An idler wheel of 190 mm radius tensions a rubber belt, and a block at each end of its fixed shaft guides it fore and aft. With the shaft's axis as datum, rails lie above and below with 71 mm between them, and the frame's wall is 115 mm from the wheel's middle plane. The idler's thrust ring ends at 69 mm from that plane. The shaft's end is 40.04 mm in diameter. Behind the wheel, a 60 mm thick crosspiece joins both blocks and must clear the rim; its M12 x 80 screws lie 18 mm above and below the axis, 91.5 mm from the wheel's middle plane. The rails reach 80 mm ahead of the shaft, and the wheel can move 20 mm forward. At full recoil the belt pushes the wheel back with 94 kN, half on each block. Muddy work; 200 blocks a year.

The 47 kN passes from the shaft straight back into the crosspiece, so the block is mainly a compression bar. Sawn S355 flat bar of 70 x 45 mm fits the rails and the wall with 1 mm of play each. It must be bright-drawn, which is never over size and at most 0.2 mm under; hot-rolled bar may be 1 mm too high and 1.5 mm too thick, and would jam. The shaft bears on 40 x 45 mm of the bore with 26 MPa.

The crosspiece's face lies 195 mm behind the shaft, 5 mm clear of the rim. Ahead of the shaft the block goes on for 50 mm, so it stays on the rails when the wheel is fully forward. The total is 245 mm, 3.5 times its height, which keeps it from tilting and jamming.

Only what fits another part is machined: a 40 mm bore, pressed on the shaft and chamfered at its entry, and two M12 threads in the rear end. The screws just hold the parts together, since the belt pushes the joint closed.

CAD program (build123d, mm):

```python
"""Slide block.

Z is the shaft's axis and points away from the wheel, X points forward, and Y is upright. z = 0 is the face toward the wheel,
69 mm from the wheel's middle plane.
"""

import math
from build123d import *

LEAD_IN = 1
IDLER_SEAT_D = 40
SLIDE_HEIGHT = 70
SLIDE_THICK = 45
SLIDE_BACK = 195
SLIDE_FRONT = 50
YOKE_SCREWS_DZ = 18


def half_section(points):
    """A closed outline of (radius, z), to be revolved about Z."""
    with BuildSketch(Plane.XZ) as section:
        with BuildLine():
            Polyline(points, close=True)
        make_face()
    return section.sketch


def turned(points):
    with BuildPart() as part:
        revolve(half_section(points), Axis.Z)
    return part.part


def tapped(d, depth, pitch):
    """A blind tapped hole that goes down from z = 0: the thread, then its core hole three pitches deeper."""
    core, bottom = (d - pitch) / 2, depth + 3 * pitch
    return turned([(0, 0), (d / 2, 0), (d / 2, -depth), (core, -depth), (core, -bottom), (0, -bottom - core * math.tan(math.radians(20)))])


def rims(part, diameter):
    """The round edges of that diameter, from the lowest up."""
    return part.edges().filter_by(GeomType.CIRCLE).filter_by(lambda edge: abs(2 * edge.radius - diameter) < 0.01).sort_by(Axis.Z)


SLIDE_TAP = (12, 24, 1.75)

with BuildPart() as block:
    with Locations((-SLIDE_BACK, 0, 0)):
        Box(SLIDE_BACK + SLIDE_FRONT, SLIDE_HEIGHT, SLIDE_THICK, align=(Align.MIN, Align.CENTER, Align.MIN))
    Hole(IDLER_SEAT_D / 2)
    chamfer(rims(block, IDLER_SEAT_D)[0], LEAD_IN)
    with Locations([Pos(-SLIDE_BACK, k * YOKE_SCREWS_DZ, SLIDE_THICK / 2) * Rot(0, -90, 0) for k in (-1, 1)]):
        add(tapped(*SLIDE_TAP), mode=Mode.SUBTRACT)

result = block.part
```
